Our robot's free track wheels are polyethylene, and plastic creeps, so ball bearings pressed straight into it would work loose. Design the piece that goes between wheel and bearings.

Datum is the middle plane of the wheel's hub. The hub is 30 mm wide, with a plain 35.9 mm bore right through; on the side facing the machine there is a recess 54 mm across and 9 deep beside it. The other side must stay flush with the hub.

Two sealed 6201 bearings, 12 × 32 × 10, sit with their outer faces 15 mm either side of the datum, and a spacer 16 mm across and 10 long lies between their inner rings. The wheel passes 450 N radially, and up to 270 N sideways either way, at a 100 mm radius, when the machine turns. Wet soil all round. We use twelve a year.

The bearings need a seat that keeps its size, which means metal: a 6061-T6 sleeve, turned from bar and anodised against the wet. It is 36 mm across, about 0.1 over the wheel's bore, so it presses in along the hub's full 30 mm. Over 36 × 30 mm, 450 N is only 0.4 MPa on the plastic; the side load's tilt adds about 5 during a turn.

The two seats are bored to 31.975, a light press for 32 mm rings, and leave a 2 mm wall. Between them stands a 10 mm web with a 27 mm bore. It gives each outer ring a 2.5 mm shoulder, so side load passes either way, and it clears the 16 mm spacer.

A press fit in polyethylene relaxes with time, so a flange 53 across and 3 thick lies in the recess. Four 4.2 mm tapping screws hold it to the hub, about 70 N each under the side load. Chamfers of 0.5 mm lead the bearings in.

The part in build123d (millimetres):

```python
"""Bearing carrier."""

import math
from build123d import *

Z = Vector(0, 0, 1)
CLEAR = {3: 3.4, 4: 4.5, 5: 5.5, 6: 6.6, 12: 12.5}  # clearance holes by thread
HUB_HALF = 15
WHEEL_BEARING, WHEEL_WEB_D = (12, 32, 10), 27  # 6201, sealed
METAL_GRIP = 0.025
CARRIER_D, CARRIER_FLANGE_D, CARRIER_FLANGE_T, CARRIER_BOLT_R, CARRIER_BOLTS = 36, 53, 3, 22.5, (22.5, 112.5, 202.5, 292.5)  # holds a free wheel's bearings
STUB_SHOULDER_D = 16


def boss(start, way, d, length, mode=Mode.ADD):
    with Locations(Plane(start, z_dir=way)):
        Cylinder(d / 2, length, align=(Align.CENTER, Align.CENTER, Align.MIN), mode=mode)


def bore(start, way, d, length):
    boss(start, way, d, length, Mode.SUBTRACT)


def polar(r, angles):
    return [(r * math.cos(math.radians(a)), r * math.sin(math.radians(a))) for a in angles]


def outline(corners, r=0):
    """A face through corners (x, y) or (x, y, radius); r rounds those that give no radius."""
    points, runs, edges = [Vector(c[0], c[1]) for c in corners], [], []
    for k, p in enumerate(points):
        radius = corners[k][2] if len(corners[k]) > 2 else r
        a, b = (points[k - 1] - p).normalized(), (points[(k + 1) % len(points)] - p).normalized()
        half = math.radians(a.get_angle(b)) / 2
        runs.append((p + a * radius / math.tan(half), p + (a + b).normalized() * radius * (1 / math.sin(half) - 1), p + b * radius / math.tan(half)))
    for before, run in zip(runs[-1:] + runs, runs):
        if (run[0] - before[2]).length > 1e-6:
            edges.append(Edge.make_line(before[2], run[0]))
        if (run[2] - run[0]).length > 1e-6:
            edges.append(Edge.make_three_point_arc(*run))
    face = Face(Wire(edges))
    return face if face.normal_at().Z > 0 else -face


def turned(profile):
    """Revolves the corners (radius, z) about Z."""
    with BuildSketch(Plane.XZ, mode=Mode.PRIVATE) as section:
        add(outline(profile))
    revolve(section.sketch.faces(), Axis.Z)


SPACER = (12.2, STUB_SHOULDER_D, 2 * (HUB_HALF - WHEEL_BEARING[2]))  # bore, diameter, length
CARRIER_BACK = -HUB_HALF - CARRIER_FLANGE_T
CARRIER_SEAT_R = (WHEEL_BEARING[1] - METAL_GRIP) / 2
CARRIER_OUTSIDE = [(CARRIER_D / 2 - 0.5, HUB_HALF), (CARRIER_D / 2, HUB_HALF - 1), (CARRIER_D / 2, -HUB_HALF), (CARRIER_FLANGE_D / 2, -HUB_HALF), (CARRIER_FLANGE_D / 2, CARRIER_BACK)]


def carrier_seat(mouth):
    s = math.copysign(1, mouth)
    return [(CARRIER_SEAT_R + 0.5, mouth), (CARRIER_SEAT_R, mouth - s * 0.5), (CARRIER_SEAT_R, s * SPACER[2] / 2), (WHEEL_WEB_D / 2, s * SPACER[2] / 2)]


with BuildPart() as carrier:
    turned([*CARRIER_OUTSIDE, *carrier_seat(CARRIER_BACK), *carrier_seat(HUB_HALF)[::-1]])
    for x, y in polar(CARRIER_BOLT_R, CARRIER_BOLTS):
        bore((x, y, CARRIER_BACK), Z, CLEAR[4], CARRIER_FLANGE_T)

result = carrier.part
```
